This is what the thumb pushes to free a power module from its bay. It sits on the end of a steel latch leaf, 0.6 mm thick and 13 mm wide, that stands upright in front of the panel.

Take the panel's face as y = 0, forward negative, and the leaf's middle plane as x = 0, with x to the right. The leaf's end is at y = -28.5; from y = -11.5 it bends away to the right, with an inside radius of 2.4 mm, and its middle plane then runs that way at y = -8.8. Two 3 mm holes pierce it at y = -16 and -23, on its centreline.

The thumb pushes left with up to 20 N, over about 12 mm. A mains plug may stand to the left with its face at x = -2.35, and the tab must clear it at rest; the plug has to be pulled before the tab can be pushed. Nothing may reach past y = -35. The tab must never come off or turn on the leaf, and it sits near mains equipment, so it must not feed a flame. 20,000 a year.

Pushing a cap onto the leaf would leave a joint that can work loose, so I mould the tab round the steel. The plastic flows through the two 3 mm holes and locks there. The material is PC-ABS V0, which is tough and flame-retardant.

The body is 20.7 mm long, 18 high and 4.3 thick. That leaves 1.85 mm of plastic on each side of the leaf, 2.5 mm past its end and 2.5 mm along each edge, so the walls are fairly even. Its left face is at x = -2.15, just clear of the plug, which is why the tab isn't thicker. The front ends at y = -31.

The mould parts in the leaf's plane, with 2 degrees of draft both ways and 0.6 mm rounded edges. The tab's last 1.2 mm lies over the start of the leaf's bend, so at that end the mould must close on the curve. Three curved ribs, 0.5 mm high, stand on the right face only, where the thumb pushes.

The model, in FreeCAD:

```python
"""Thumb tab. Moulded over the spring's end, with three curved ribs.

The leaf's middle plane, x = 0 in the brief, is at x = 79.9 here, and its
centreline is at z = 22.6; y is the same.
"""

from math import asin, degrees, radians, sqrt, tan
import FreeCAD as App
import Part
from FreeCAD import Vector

LEAF, LEAF_W, LATCH_Z = 0.6, 13, 22.6
LEAF_R = 4 * LEAF                   # wide bends for hard strip
STEP_Y, THUMB_X, THUMB_Y, THUMB_T, THUMB_H = -8.8, 79.9, (-31, -10.3), 4.3, 18
KEY_HOLES = [(y, LATCH_Z) for y in (-16, -23)]      # the thumb tab flows through them

X_AXIS = Vector(1, 0, 0)


def make_face(points, z=0):
    """A flat polygon at height z, from its (x, y) corners."""
    corners = [Vector(x, y, z) for x, y in points]
    return Part.Face(Part.makePolygon(corners + corners[:1]))


def make_latch_spring():
    """The spring's end, up to its last bend."""
    inner, outer = LEAF_R, LEAF_R + LEAF
    x, y = THUMB_X + LEAF / 2 + inner, STEP_Y - LEAF / 2 - inner        # centre of the bend
    end, k = THUMB_Y[0] + 2.5, sqrt(0.5)
    z = LATCH_Z - LEAF_W / 2
    inner_end, inner_start = Vector(x - inner, end, z), Vector(x - inner, y, z)
    inner_mid, inner_top = Vector(x - inner * k, y + inner * k, z), Vector(x, y + inner, z)
    outer_end, outer_start = Vector(x - outer, end, z), Vector(x - outer, y, z)
    outer_mid, outer_top = Vector(x - outer * k, y + outer * k, z), Vector(x, y + outer, z)
    outline = Part.Wire([
        Part.LineSegment(inner_end, inner_start).toShape(),
        Part.Arc(inner_start, inner_mid, inner_top).toShape(),
        Part.LineSegment(inner_top, outer_top).toShape(),
        Part.Arc(outer_top, outer_mid, outer_start).toShape(),
        Part.LineSegment(outer_start, outer_end).toShape(),
        Part.LineSegment(outer_end, inner_end).toShape(),
    ])
    leaf = Part.Face(outline).extrude(Vector(0, 0, LEAF_W))
    for hole_y, hole_z in KEY_HOLES:
        start = Vector(THUMB_X - LEAF, hole_y, hole_z)
        leaf = leaf.cut(Part.makeCylinder(1.5, 2 * LEAF, start, X_AXIS))
    return leaf


def make_rib(y):
    """A curved rib with sloping walls and round ends, its middle at y."""
    half, sag, height = 6.2, 1.4, 0.5
    foot = 1.3 / 2
    crest = foot - height * tan(radians(20))
    radius = (half**2 + sag**2) / (2 * sag)
    angle = degrees(asin(half / radius))
    x0, x1 = THUMB_X + THUMB_T / 2, THUMB_X + THUMB_T / 2 + height
    middle, centre = Vector(0, y, LATCH_Z), Vector(0, y + radius, LATCH_Z)

    section = make_face(
        [(x0, y - foot), (x0, y + foot), (x1, y + crest), (x1, y - crest)], LATCH_Z
    )
    bar = section.revolve(centre, X_AXIS, 2 * angle).rotated(centre, X_AXIS, -angle)
    half_section = make_face([(x0, y), (x0, y + foot), (x1, y + crest), (x1, y)], LATCH_Z)
    end = half_section.revolve(middle, X_AXIS, 180)
    upper_end = end.rotated(centre, X_AXIS, -angle)
    lower_end = end.rotated(middle, X_AXIS, 180).rotated(centre, X_AXIS, angle)
    return bar.multiFuse([upper_end, lower_end]).removeSplitter()


def make_slab(length, width, depth, draft):
    """A slab along y, its ends drafted both ways from x = 0."""
    end = length / 2
    profile = make_face(
        [
            (-depth, draft - end), (0, -end), (depth, draft - end),
            (depth, end - draft), (0, end), (-depth, end - draft),
        ],
        -width / 2,
    )
    return profile.extrude(Vector(0, 0, width))


length, middle = THUMB_Y[1] - THUMB_Y[0], sum(THUMB_Y) / 2
depth, corner_r = THUMB_T / 2, 1.2
draft = depth * tan(radians(2))

# Two crossed slabs, with a drafted quarter round in each corner
long_slab = make_slab(length, THUMB_H - 2 * corner_r, depth, draft)
wide_slab = make_slab(THUMB_H, length - 2 * corner_r, depth, draft)
wide_slab = wide_slab.rotated(Vector(0, 0, 0), X_AXIS, 90)
corner = make_face([
    (-depth, 0), (-depth, corner_r - draft), (0, corner_r), (depth, corner_r - draft), (depth, 0)
]).revolve(Vector(0, 0, 0), X_AXIS, 90)
corner_y, corner_z = length / 2 - corner_r, THUMB_H / 2 - corner_r
corners = [
    corner.rotated(Vector(0, 0, 0), X_AXIS, angle).translated(Vector(0, y, z))
    for angle, y, z in (
        (0, corner_y, corner_z),
        (90, -corner_y, corner_z),
        (180, -corner_y, -corner_z),
        (270, corner_y, -corner_z),
    )
]
tab = long_slab.multiFuse([wide_slab] + corners).removeSplitter()
rims = [e for e in tab.Edges if abs(abs(e.CenterOfMass.x) - depth) < 1e-5]
tab = tab.makeFillet(0.6, rims).translated(Vector(THUMB_X, middle, LATCH_Z))

ribs = [make_rib(y - 0.6) for y in (-27.6, -22.7, -17.8)]
tab = tab.multiFuse(ribs).removeSplitter()

result = tab.cut(make_latch_spring())
Part.show(result)
```
